- Collects the 0 V return of seven loads in a -48 V power unit and joins it to battery and rectifiers.
- Datum: x forward from the case's rear face, y from the centre line, z up from its underside.
- Load terminals: sprung jaws for a 3 mm thick contact, at least 7.2 wide and 9 deep. They open forward at x 20, mid-height z 56, y -99, -73.5, -48, -22.5, 3, 54 and 76.
- Battery terminal: M5 thread in a flat face at z 54.5, x 32, y -124.5.
- Rectifier board: M5 terminal, top at z 22, x 32, y 101. A -48 V bar starts at y 116.
- A 16 mm² earth lead with an M5 lug must be attached.
- Current: up to 121 A from the battery, 32 A a load.
- Quantity: 2,000 a year.

Seven jaws in a row, all facing forward, suggest a comb that plugs into them in one movement. The two heavy joints are bolted.

- Copper, 18 x 3 mm, punched, bent and tin plated. Beside a 6 mm bolt hole 12 x 3 = 36 mm² remain, so 121 A gives 3.4 A/mm².
- Fingers 6 x 3 mm carry 32 A at 1.8 A/mm². They enter the jaws 8 mm, with at least 0.6 mm of play each side for errors of pitch.
- The jaws sit 32.5 mm above the middle of the foot on the board's terminal. The bar therefore cranks down at y 87.5, which leaves room for the screw's washer beside the bend.
- The foot ends at y 110, 6 mm short of the -48 V bar.
- Bends have a 3 mm inside radius, one thickness.
- A 5 mm hole at y 72 takes a clinched stud for the earth lead.

The part in FreeCAD (millimetres):

```python
"""Return busbar."""

import FreeCAD as App
import Part
from FreeCAD import Vector

SMALL = 11
BATTERY_Y = -124.5
LOAD_Y = [-99 + 25.5 * k for k in range(5)]
SMALL_Y = [43 + SMALL * k for k in range(4)]  # minus, plus, minus, plus
NECK_L = 20
RETURN_Z = 56
CLAMP_DEPTH = 8
PLANE_Z = 8
PLANE_T = 2
PLANE_TOP = PLANE_Z + PLANE_T
BUS_X = 32
RETURN_TAP_Y = 101
TAP = 12
STUD_D = 5
COMB_STUD_Y = 72
BAR_W = 18
BAR_T = 3
BAR_HOLE = 6
FINGER = 6
FOOT_TOP = PLANE_TOP + TAP + BAR_T

drop = RETURN_TAP_Y - 13.5
near, far = drop - BAR_T / 2, drop + BAR_T / 2
start, end = BATTERY_Y - BAR_W / 2, RETURN_TAP_Y + BAR_W / 2
top, under = RETURN_Z + BAR_T / 2, RETURN_Z - BAR_T / 2
foot_under = FOOT_TOP - BAR_T

profile = [
    (start, top), (far, top), (far, FOOT_TOP), (end, FOOT_TOP),
    (end, foot_under), (near, foot_under), (near, under), (start, under),
]
outline = Part.makePolygon(
    [Vector(BUS_X - BAR_W / 2, y, z) for y, z in profile + profile[:1]]
)
bar = Part.Face(outline).extrude(Vector(BAR_W, 0, 0))

# Bends: inside radius BAR_T, outside radius 2 * BAR_T
for y, z, radius in [
    (near, under, BAR_T),
    (far, top, 2 * BAR_T),
    (far, FOOT_TOP, BAR_T),
    (near, foot_under, 2 * BAR_T),
]:
    corner = Vector(BUS_X, y, z)
    edge = min(bar.Edges, key=lambda e: e.CenterOfMass.distanceToPoint(corner))
    bar = bar.makeFillet(radius, [edge])

finger_start = NECK_L - CLAMP_DEPTH
fingers = [
    Part.makeBox(
        BUS_X - finger_start, FINGER, BAR_T,
        Vector(finger_start, y - FINGER / 2, under),
    )
    for y in LOAD_Y + SMALL_Y[1::2]
]

holes = [
    Part.makeCylinder(diameter / 2, top + 1, Vector(BUS_X, y, 0))
    for y, diameter in [
        (RETURN_TAP_Y, BAR_HOLE),
        (BATTERY_Y, BAR_HOLE),
        (COMB_STUD_Y, STUD_D),
    ]
]

result = bar.multiFuse(fingers).removeSplitter().cut(holes)
Part.show(result)
```
